- Holds the upright of a small marking cylinder on a tooling plate. Twelve a year, indoors.
- Datum: centre of the upright's back face at plate level, in mm; x runs away from the upright, y along it.
- Upright: 56 wide, 10 thick, with M5 screws coming through at y ±18, 6 high.
- Plate: M5 threads at (34,18) and (34,-18). Two 6 mm pins at (14,0) and (42,0) stand 10 high.
- Load: up to 78 N along y, 82 high and 28 in front of the datum, so it both tips and twists the foot.
- Neighbours stand 36 to one side and 39 to the other.
- The mark must land in the same place after the unit has been off for service.

Twist matters more here than strength. The force passes 56 mm from the midpoint between the pins: 78 x 56 = 4.4 N·m. With the pins 28 mm apart, the nearer one takes about 195 N sideways and the other 117 N, and the mark's position does not depend on friction under two screws.

Tipping gives 78 x 82 = 6.4 N·m. The screw 46 mm from the tipping edge holds this with about 140 N.

The foot is milled from 6061 and anodised, 50 x 56 x 12 mm. Its width is that of the upright and stays inside the neighbours. The upright's screws enter the front edge at mid-thickness, in 13 mm deep threads. The plate screws are sunk from above, and the pin holes are reamed right through with lead-ins, so the unit drops on easily.

The model, in CadQuery:

```python
"""Stamp foot."""

import math
import cadquery as cq

PITCH = {3: 0.5, 4: 0.7, 5: 0.8, 6: 1, 8: 1.25, 10: 1.5, 16: 1.5}
TAP_DRILL = {3: 2.5, 4: 3.3, 5: 4.2, 6: 5, 8: 6.8, 10: 8.5, 16: 14.5}
CLEARANCE = {3: 3.4, 4: 4.5, 5: 5.5, 6: 6.6, 8: 9, 10: 11}
COUNTERBORE = {5: (9.5, 5.3), 6: (11, 8), 8: (14, 8.5)}
DRILL_POINT = 118
LEAD_IN = 0.5
SMALL_DOWEL = (6, 20)
SHOE_L, SHOE_T = 50, 12
UPRIGHT_W = 56
STAMP_FOOT_SCREWS, STAMP_FOOT_DOWELS, UPRIGHT_SCREWS = [(34, -18), (34, 18)], [(14, 0), (42, 0)], (-18, 18)


def tapped(m, at, length):
    r = TAP_DRILL[m] / 2
    depth = length + math.ceil(2.5 * PITCH[m])
    return (
        cq.Workplane("XY", origin=at)
        .polyline([(0, 0), (0, m / 2), (length, m / 2), (length, r), (depth, r), (depth + point_length(2 * r), 0)])
        .close()
        .revolve(360, (0, 0, 0), (1, 0, 0))
    )


def fitted(d, at, depth):
    """An H7 hole with a lead-in."""
    r = d / 2
    return (
        cq.Workplane("XZ", origin=at)
        .polyline([(0, 0), (r + LEAD_IN, 0), (r, LEAD_IN), (r, depth - LEAD_IN), (r + LEAD_IN, depth), (0, depth)])
        .close()
        .revolve(360, (0, 0, 0), (0, 1, 0))
    )


def point_length(d):
    return d / 2 / math.tan(math.radians(DRILL_POINT / 2))


foot = (
    cq.Workplane("XY")
    .box(SHOE_L, UPRIGHT_W, SHOE_T, centered=(False, True, False))
    .faces(">Z")
    .workplane(origin=(0, 0, SHOE_T))
    .pushPoints(STAMP_FOOT_SCREWS)
    .cboreHole(CLEARANCE[5], *COUNTERBORE[5])
)
for y in UPRIGHT_SCREWS:
    foot = foot.cut(tapped(5, (0, y, SHOE_T / 2), 13))
for x, y in STAMP_FOOT_DOWELS:
    foot = foot.cut(fitted(SMALL_DOWEL[0], (x, y, 0), SHOE_T))

result = foot
```
